Side panel for the right flank of the carrier, 60 a year. I measure from the nose's front face, the floor and the panel's outer face.

Ahead of it the nose ends at 79.9 mm; behind it the rear wall's inner face is at 1,298.1 mm, and that wall's ends stand from 40.7 to 392.65 mm. The deck's edge is 15 mm in from the outer face and its surface is 400 mm up; the gap between deck and panel should be no more than a narrow seam. Ground clearance is 35 mm.

The front bumper slides in behind the panel. Its side is 5 mm in from the panel's outer face, its lower edge is at 35 mm, and it reaches back to 92 mm when pushed home. Three stiffening strips, 40 mm wide and 330 mm tall from 50 mm up, go on the inner face.

A stop button for a 22.3 mm hole sits 170 mm back and 268 mm up, and gets pushed with about 40 N. The outside must be smooth and painted.

I fold the panel from one piece of 1.9 mm DC01. It is 1,217.2 mm long, which leaves 1 mm to the nose and lets the rear wall cover its back edge, and it stands from 35 to 400 mm. The lowest 5.7 mm and the top 7.35 mm of that edge stay bare, so they are deburred before painting.

A flat sheet this long would flap, so top and bottom are folded inward to lips that end 14 mm from the outer face. The upper lip lies level with the deck and leaves a 1 mm seam. The stiffeners fit between the lips.

The lower lip would be in the bumper's way. At the front, lip and wall are cut away to 5.7 mm above the bottom edge, as far back as 94 mm, 2 mm beyond the bumper's reach.

The button's hole is cut at 22.5 mm, because paint brings it down to 22.3. There are no fixing holes: the stiffeners carry the fastenings, so the outside stays smooth.

The model, in OpenSCAD:

```openscad
// Right wall. The nose points to -y, and its front face lies at y = -650; z is measured up from the floor, and x inward from the outer face.

$fn = 96;

LENGTH = 1300;
HEIGHT = 400;
CLEARANCE = 35;
FRONT = -LENGTH / 2;
REAR = LENGTH / 2;
SKIN = 1.9;
SEAM = 1;
NOSE_DEPTH = 78;
STOP_HOLE = 22.5;
BUMPER_TRAVEL = 12;
SKIRT_Y = FRONT - BUMPER_TRAVEL;  // it leads by its stroke, and is flush with the nose when pushed home
SKIRT_DEPTH = 92;
BULKHEAD_Y = SKIRT_Y + SKIRT_DEPTH + BUMPER_TRAVEL;
LIP = 14;
WALL_FROM = FRONT + NOSE_DEPTH + SKIN + SEAM;
WALL_TO = REAR - SKIN;
SIDE_STOP_Y = FRONT + 170;
SIDE_STOP_Z = 268;
EPS = 0.01;

// The rounded outline at a depth into the sheet; it runs on past the lips.
module outline(depth) {
    offset(r = 2 * SKIN - depth)
        translate([2 * SKIN, CLEARANCE + 2 * SKIN])
            square([LIP, HEIGHT - CLEARANCE - 4 * SKIN]);
}

// The section of a sheet that is folded square; the inner radius is one thickness.
module folded() {
    intersection() {
        difference() {
            outline(0);
            outline(SKIN);
        }
        translate([-1, 0])
            square([LIP + 1, HEIGHT + 1]);
    }
}

module wall() {
    difference() {
        translate([0, WALL_TO, 0])
            rotate([90, 0, 0])
                linear_extrude(height = WALL_TO - WALL_FROM)
                    folded();

        // the lower lip stands back for the skirt
        translate([-EPS, BULKHEAD_Y + 2 - 2 * BUMPER_TRAVEL, CLEARANCE - EPS])
            cube([2 * LIP, 2 * BUMPER_TRAVEL, 3 * SKIN + EPS]);

        translate([-EPS, SIDE_STOP_Y, SIDE_STOP_Z])
            rotate([0, 90, 0])
                cylinder(h = SKIN + 2 * EPS, r = STOP_HOLE / 2);
    }
}

wall();
```
